Each forearm of a toy robot is a hollow shell in two halves, and this is the right-hand one, used in both arms: 120,000 a year. The elbow's axis is the datum. The upper arm ends there in a round tongue, 11 mm wide and 7.8 mm in radius, which bends from straight to 100°; its heel, 9.8 mm behind the axis and 0.6 mm below it when straight, is there to land on a stop. The upper arm's cuff, 11 to 17.5 mm above the axis when straight, has its front 10.3 mm ahead of it. A post on the other half passes through the tongue and ends, 4.5 mm thick, 6.7 mm from the middle. Round the post, between the other half and the tongue, a 5 × 1.5 mm rubber ring is squeezed to 1.2 mm; it presses the tongue against this half, and its friction holds the elbow's pose.

The wrist's face lies 31.5 mm below. A fist turns there on a 7.5 mm neck, whose 11.1 mm head begins 6.5 mm inside the face, with a 7.5 × 1.5 mm rubber ring under it to be squeezed to 1.3 mm. The fist may be pulled with 90 N and the elbow forced with 0.34 N m.

The fist's pull sets the structure. A 1.4 mm rib across the shell, its top 5.2 mm inside the wrist's face, has half of a 7.8 mm bore. The neck's head bears on it through the ring. This half takes 45 N, and the rib's shear is 45 / (π × 5.55 × 1.4) = 1.8 MPa. Bending asks more: from the ring's middle, 4.5 mm out, to the walls, about 8.5 mm out, the lever is 4 mm, and 45 × 4 / (π × 8.5 × 1.4² / 6) = 21 MPa, about half of what ABS bears.

At the elbow, a round cheek covers the tongue's side. Inside it a 4.7 mm socket takes the end of the other half's post, about 0.7 mm of it at full thickness. With 45 N that is 45 / (4.5 × 0.7) = 14 MPa of bearing pressure. A screw through the socket ties the post in, and a second one closes the shell 18.3 mm below the elbow. Both heads sit in wells on this side. The socket's rim stands 0.02 mm off the tongue and takes the push of the elbow's ring.

A ledge behind the tongue stops the straight arm; 0.34 N m at 9.8 mm makes 35 N, shared with the other half. In front, the shell's mouth is cut so that its edge lands on the upper arm at 100°.

Moulded ABS with 1.8 mm walls suits the shell. Wrist and rib lie open at the seam, so the core forms them.

The model, in CadQuery:

```python
"""Forearm right half."""

import math
import cadquery as cq

WALL, RIB = 1.8, 1.4
PLAY = 0.3  # on the diameter of a moulded pivot
BOSS_D, CLEAR_D, WELL_D, TUBE_D, SPIGOT = 4.6, 2.4, 4.7, 7.2, 1  # for 2.2 mm thread-forming screws
FOREARM = 31.5
ELBOW_RANGE = 100
PIVOT_D = 5
CUFF_ROWS = [(-28, 9.3, -8.5, 9, 2), (-26, 10, -10.3, 10.3, 2.6), (-19.5, 10, -10.3, 10.3, 2.6), (-16.5, 7.6, -8, 8, 2)]  # the upper arm's cuff; its heights count from a pin 37 mm above the elbow
FOREARM_ROWS = [(-FOREARM, 8.3, -8.8, 8.8, 2.5), (-26, 10, -10.6, 10.8, 3), (-16.5, 12.1, -13, 13.2, 3.6), (-8, 11.5, -13, 13.5, 3.6), (6, 10.3, -11, 11.5, 3)]
FOREARM_MOUTH = [*((y, (CUFF_ROWS[1][2] - y * math.cos(math.radians(ELBOW_RANGE))) / math.sin(math.radians(ELBOW_RANGE)) - 0.05) for y in (-25, -8.6)),
                 (-5, -7.2), (2, -1), (25, 3), (25, 15), (-25, 15)]  # its front edge lands on the cuff when the elbow is fully bent
ELBOW_HEEL = (9.8, -0.6)  # the corner of the tongue that lands on a ledge in the forearm when the arm is straight
ELBOW_TONGUE = 5.5
ELBOW_R = 7.8
ELBOW_CREST = 11.7
ELBOW_FACE = 12.9
FOREARM_SCREW = (0, -18.3)
WRIST_D = 7.5
WRIST_RIB = 5.2


def tan(degrees):
    return math.tan(math.radians(degrees))


def rect(u0, u1, v0, v1):
    return [(u0, v0), (u1, v0), (u1, v1), (u0, v1)]


def inset(corners, by):
    """An outline (u, v, corner radius) with each side moved inward; by is one distance, or one for each side."""
    n = len(corners)
    by = by if isinstance(by, list) else [by] * n
    pts = [complex(*c[:2]) for c in corners]
    hand = math.copysign(1, sum((a.conjugate() * b).imag for a, b in zip(pts, pts[1:] + pts[:1])))
    ways = [(b - a) / abs(b - a) for a, b in zip(pts, pts[1:] + pts[:1])]
    moved = []
    for k, corner in enumerate(corners):
        before, after = ways[k - 1], ways[k]
        a, b, turn = pts[k] + 1j * hand * before * by[k - 1], pts[k] + 1j * hand * after * by[k], (before.conjugate() * after).imag
        p = a + before * ((b - a).conjugate() * after).imag / turn
        radius = corner[2] if len(corner) > 2 else 0
        moved.append((p.real, p.imag, radius and max(radius - math.copysign(1, turn * hand) * (by[k - 1] + by[k]) / 2, 0.4)))
    return moved


def outline(pts, radii):
    """A closed wire of lines and arcs. Radii shrink where they would not fit."""
    n = len(pts)
    half = [(pts[k] - pts[k - 1]).getAngle(pts[(k + 1) % n] - pts[k]) / 2 for k in range(n)]
    wish = [r * math.tan(h) for r, h in zip(radii, half)]
    fits = [min(1, 0.96 * (pts[(k + 1) % n] - pts[k]).Length / max(wish[k] + wish[(k + 1) % n], 1e-9)) for k in range(n)]
    bends = []
    for k, p in enumerate(pts):
        back, on, reach = (pts[k - 1] - p).normalized(), (pts[(k + 1) % n] - p).normalized(), wish[k] * min(fits[k - 1], fits[k])
        bends.append((p + back * reach, p + (back + on).normalized() * (reach * math.tan(half[k] / 2)), p + on * reach) if reach else (p, None, p))
    edges = []
    for (a, middle, b), following in zip(bends, bends[1:] + bends[:1]):
        if middle is not None:
            edges.append(cq.Edge.makeThreePointArc(a, middle, b))
        edges.append(cq.Edge.makeLine(b, following[0]))
    return cq.Wire.assembleEdges(edges)


def slab(corners, a, b, draft=1.0):
    """An outline (y, z) drawn from x = a to x = b, narrowing by its draft."""
    levels = [(a, corners), (b, inset(corners, abs(b - a) * tan(draft)))]
    wires = [cq.Wire.makePolygon([cq.Vector(x, c[0], c[1]) for c in level], close=True) for x, level in levels]
    return cq.Workplane(obj=cq.Solid.makeLoft(wires, True))


def turned(profile, at=(0, 0)):
    """A profile of (radius, x) revolved about an axis along X through at (y, z)."""
    return (
        cq.Workplane("XZ", origin=(0, at[0], at[1]))
        .polyline([(x, r) for r, x in profile])
        .close()
        .revolve(360, (0, 0, 0), (1, 0, 0))
    )


def rod(d, a, b, draft=0.0):
    """A pin of diameter d at a, narrowing by its draft toward b."""
    return turned([(0, a), (d / 2, a), (d / 2 - abs(b - a) * tan(draft), b), (0, b)])


def between(rows, t):
    """The row at t, on curves through the given rows that never overshoot them."""
    k = max(0, min(len(rows) - 2, sum(row[0] <= t for row in rows) - 1))
    step = rows[k + 1][0] - rows[k][0]
    s = (t - rows[k][0]) / step

    def slope(j, i):
        p, q = ((rows[m + 1][i] - rows[m][i]) / (rows[m + 1][0] - rows[m][0]) for m in (max(j - 1, 0), min(j, len(rows) - 2)))
        return 2 * p * q / (p + q) if p * q > 0 else 0

    return [(1 + 2 * s) * (1 - s) ** 2 * rows[k][i] + s * (1 - s) ** 2 * step * slope(k, i) + s * s * (3 - 2 * s) * rows[k + 1][i] + s * s * (s - 1) * step * slope(k + 1, i)
            for i in range(1, len(rows[0]))]


def leg_section(w, front, back, c):
    crown = 0.1 * (w - c)
    return [(0, front), (w - c, front + crown, 1.5), (w, front + crown + 1.3 * c, 3), (w, back - crown - 1.3 * c, 4), (w - c, back - crown, 4), (0, back)]


def forearm_skin(wall=0.0, count=9, lean=0.03):
    """One half of the forearm, lofted smoothly through count sections.
    With wall it is the body that far under the skin, reaching past the seam. lean: draft of both ends."""
    first, last = FOREARM_ROWS[0][0] + wall, FOREARM_ROWS[-1][0] - wall
    wires = []
    for i in range(count):
        share = i / (count - 1)
        t = first + (last - first) * share
        corners, low, high = (leg_section(*between(FOREARM_ROWS, h)) for h in (t, t - 0.2, t + 0.2))
        walls = []
        for k in range(len(corners) - 1):
            way = complex(*corners[k + 1][:2]) - complex(*corners[k][:2])
            drift = sum(complex(*high[j][:2]) - complex(*low[j][:2]) for j in (k, k + 1)) / 0.8
            walls.append(wall * math.hypot(1, (way.conjugate() * drift).imag / abs(way)))
        corners = inset(corners, [*walls, -(1 + 2 * wall)])
        tilt = lean * (1 - 2 * share)
        wires.append(outline([cq.Vector(-u, v, t + tilt * u) for u, v, _ in corners], [r for _, _, r in corners]))
    return cq.Workplane(obj=cq.Solid.makeLoft(wires, False))


def tube(at, meet, length=50):
    """The tube that a screw's head bears in; its mouth locates the boss."""
    mouth, root = meet + SPIGOT, meet - length
    return turned([(0, meet), (BOSS_D / 2 + 0.1, meet), (BOSS_D / 2 + 0.2, mouth), (TUBE_D / 2, mouth), (TUBE_D / 2 + length * tan(0.6), root), (0, root)], at)


def well(at, meet, length=60):
    """The room for the screw and its driver in that tube."""
    seat, out = meet - WALL, meet - length
    return turned([(0, meet + 0.1), (CLEAR_D / 2, meet + 0.1), (CLEAR_D / 2, seat), (WELL_D / 2, seat), (WELL_D / 2 + length * tan(0.6), out), (0, out)], at)


# All that lies on the other side of the seam
beyond = cq.Workplane("YZ").rect(600, 600).extrude(150)

arm = forearm_skin().cut(forearm_skin(WALL)).cut(beyond).cut(slab(FOREARM_MOUTH, 2, -16))

# The round cup at the side of the elbow, with a dished middle, and its room
r, rim, dish = ELBOW_R, ELBOW_TONGUE + 0.25, 5
cup = turned([
    (0, -rim),
    (r - (ELBOW_CREST - rim) * tan(1.5), -rim),
    (r, -ELBOW_CREST),
    (r - 0.4, -ELBOW_FACE + 0.7),
    (r - 1.2, -ELBOW_FACE),
    (dish, -ELBOW_FACE),
    (dish - 0.6, -ELBOW_FACE + 0.8),
    (0, -ELBOW_FACE + 0.8),
])
hollow = turned([(0, -rim + 3), (r - 1.5, -rim + 3), (r - 1.9, -ELBOW_FACE + 2.3), (0, -ELBOW_FACE + 2.3)])
arm = arm.union(cup).cut(hollow)

# What takes the post of the other cheek
floor = ELBOW_TONGUE + 0.2 + SPIGOT
pivot = rod(PIVOT_D + 2.8, -(ELBOW_TONGUE + 0.02), -(ELBOW_FACE - 1.5), -1)
arm = arm.union(pivot)

# Bosses and ribs, trimmed to a body under the skin
rib = slab(rect(-14, 14, WRIST_RIB - RIB - FOREARM, WRIST_RIB - FOREARM), 0, -14, -0.6)
ledge = [
    slab(rect(y, 14, ELBOW_HEEL[1] - low, ELBOW_HEEL[1] - high), -x, -14, -0.6)
    for x, y, low, high in ((0, ELBOW_R + 0.5, 2, 0), (ELBOW_TONGUE + 0.6, ELBOW_R - 0.8, 1.8, 0.2))
]
body = forearm_skin(WALL / 2)
for feature in (rib, *ledge, tube(FOREARM_SCREW, 0)):
    arm = arm.union(feature.intersect(body))

# The room for post and screws, and the wrist
wrist = cq.Workplane("XY").workplane(offset=-FOREARM - 1).circle((WRIST_D + PLAY) / 2).extrude(WRIST_RIB + 1.5)
result = (
    arm.cut(rod(PIVOT_D - 0.3, -(ELBOW_TONGUE - 0.1), -floor))
    .cut(well((0, 0), -floor, 20))
    .cut(wrist)
    .cut(well(FOREARM_SCREW, 0))
)
```
